A drone's exchangeable battery has a case split at mid-height, and this is the lower half. It holds a stack of six pouch cells, each 58 x 112 x 6.8 mm and 94 g, that starts on its floor; the upper half has the same outline. Measure from the middle of the front end, on the split. A connector of 26 x 8 mm sits there, half in each part, and a 10 mm push button is centred in the back end. Connector, circuit board, cells and button need 127 mm of length inside. The pack slides front first into a bay 66.6 mm wide at the split and 66.1 at its floor, 25.55 below. A latch bolt 8 mm long enters the right side by 2 mm, 95.5 from the front. The case must not feed a flame, and must stay shut for life. 10,000 a year.

Since the case must not feed a flame, I take PC-ABS of a grade that is rated V0 at 1.2 mm or less, as the walls thin to that at the lower edges. It is injection moulded in a straight pull and welded ultrasonically to the upper half, to keep it shut. A flat rim, 1.3 mm wide, would melt unevenly, so an energy director runs along its middle: a ridge 0.4 mm high that narrows from 0.5 at its foot to 0.05 at its tip. It melts first, and spread over the rim it makes a film less than 0.1 mm thick. The upper half's rim stays flat.

The tray is 66 mm wide at the split, 130 long and 25.5 deep. Its sides lean in by 0.6°, to about 65.5 mm at the floor, so it leaves the mould and follows the bay. Side walls are 1.3 mm at the split and the floor is 1.5, which leaves about 63 mm for the 58 mm cells and 127 mm of length.

The lower front edge is chamfered by 1.6 mm and the upright ones are rounded to 4 mm, to find the bay. A notch 2.2 mm deep and 9.1 long takes the bolt with play.

Four corner posts end in pins that rise 2 mm above the split and locate the upper half for welding. Half-openings of 26.2 mm and 10.1 mm fit the connector and the button.

The part in CadQuery (millimetres):

```python
"""Battery tray. The split is at z = 0, the front end at y = -38 and the right side towards -X."""

import math
import cadquery as cq

SIDES = (1, -1)
WALL = 1.5
THIN = 1.2
BATTERY_X = 33
BATTERY_H = 25.5
BATTERY_FRONT = -38
BATTERY_BACK = 92
BATTERY_LEAD_IN = 1.5
LATCH_Y = 57.5
RIDGE = [(0, 0.5), (0.4, 0.05)]  # the energy director's height and width, at its foot and its tip


def outline(corners, height):
    """A closed wire through corners (u, v, radius), listed anticlockwise."""
    points = [cq.Vector(u, v, height) for u, v, _ in corners]
    arcs = []
    for k, point in enumerate(points):
        back, on = points[k - 1] - point, points[(k + 1) % len(points)] - point
        half = back.getAngle(on) / 2
        run = min(corners[k][2] / math.tan(half), 0.48 * back.Length, 0.48 * on.Length)
        back, on = back.normalized(), on.normalized()
        crest = (back + on).normalized() * (run * (1 - math.sin(half)) / math.cos(half))
        arcs.append((point + back * run, point + crest, point + on * run))
    edges = []
    for k, arc in enumerate(arcs):
        edges.append(cq.Edge.makeThreePointArc(*arc))
        edges.append(cq.Edge.makeLine(arc[2], arcs[(k + 1) % len(arcs)][0]))
    return cq.Wire.assembleEdges(edges)


def inset(corners, by):
    """The same corners with every side moved inward."""
    points, moved = [cq.Vector(u, v) for u, v, _ in corners], []
    for k, point in enumerate(points):
        a, b = (point - points[k - 1]).normalized(), (points[(k + 1) % len(points)] - point).normalized()
        place = point + cq.Vector(-a.y - b.y, a.x + b.x) * (by / (1 + a.dot(b)))
        radius = max(corners[k][2] - math.copysign(1, a.cross(b).z) * by, 0.3)
        moved.append((place.x, place.y, radius))
    return moved


def span(u0, u1, v0, v1, radius):
    return [(u0, v0, radius), (u1, v0, radius), (u1, v1, radius), (u0, v1, radius)]


def stack(plane, *levels):
    """A straight-sided loft through levels (height above the plane, corners)."""
    solid = cq.Solid.makeLoft([outline(corners, height) for height, corners in levels], True)
    return cq.Workplane(obj=solid.moved(cq.Plane.named(plane).location))


def pad(corners, end, draft):
    """The corners extruded from the split to end, narrowing by the draft."""
    return stack("XY", (0, corners), (end, inset(corners, abs(end) * math.tan(math.radians(draft)))))


def battery_envelope(wall=0):
    """The pack's rounded edges and its chamfered nose."""
    half_x, half_z = BATTERY_X + 0.1, BATTERY_H + 0.05
    section, nose = inset(span(-half_x, half_x, -half_z, half_z, 2.6), wall), -BATTERY_FRONT - wall * 0.4
    return stack("XZ", (nose + 0.1, inset(section, BATTERY_LEAD_IN + 0.5)), (nose - BATTERY_LEAD_IN - 0.4, section), (-100, section))


notch = [(-BATTERY_X, LATCH_Y + 4.6, 0.3), (-BATTERY_X + 2.2, LATCH_Y + 4.6, 0.3), (-BATTERY_X + 2.2, LATCH_Y - 4.5, 0.3), (-BATTERY_X, LATCH_Y - 4.5, 0.3)]
plan = span(-BATTERY_X, BATTERY_X, BATTERY_FRONT, BATTERY_BACK, 4) + notch

cavity = pad(inset(plan, 1.3), WALL - BATTERY_H, 0.6).intersect(battery_envelope(THIN))
part = pad(plan, -BATTERY_H, 0.6).cut(cavity)

# posts in the corners locate the lid
steps = [(3.6, 1 - BATTERY_H), (3.1, -0.3), (2.1, -0.3), (2, 1.5), (1.2, 2), (0, 2), (0, 1 - BATTERY_H)]
post = cq.Workplane("XZ").polyline([(d / 2, z) for d, z in steps]).close().revolve(360, (0, 0), (0, 1))
for s in SIDES:
    for y in (BATTERY_FRONT + 2.9, BATTERY_BACK - 2.9):
        part = part.union(post.translate((s * (BATTERY_X - 2.9), y, 0)))

# the energy director, along the middle of the rim
outside, inside = [stack("XY", *[(z, inset(plan, (1.3 - s * width) / 2)) for z, width in RIDGE]) for s in SIDES]
part = part.union(outside.cut(inside))

part = part.intersect(battery_envelope())
part = part.cut(cq.Workplane("XZ", origin=(0, BATTERY_FRONT - 1, 0)).rect(26.2, 8.2).extrude(-3))
part = part.cut(cq.Workplane("XZ", origin=(0, BATTERY_BACK + 1, 0)).circle(10.1 / 2).extrude(3))

result = part
```
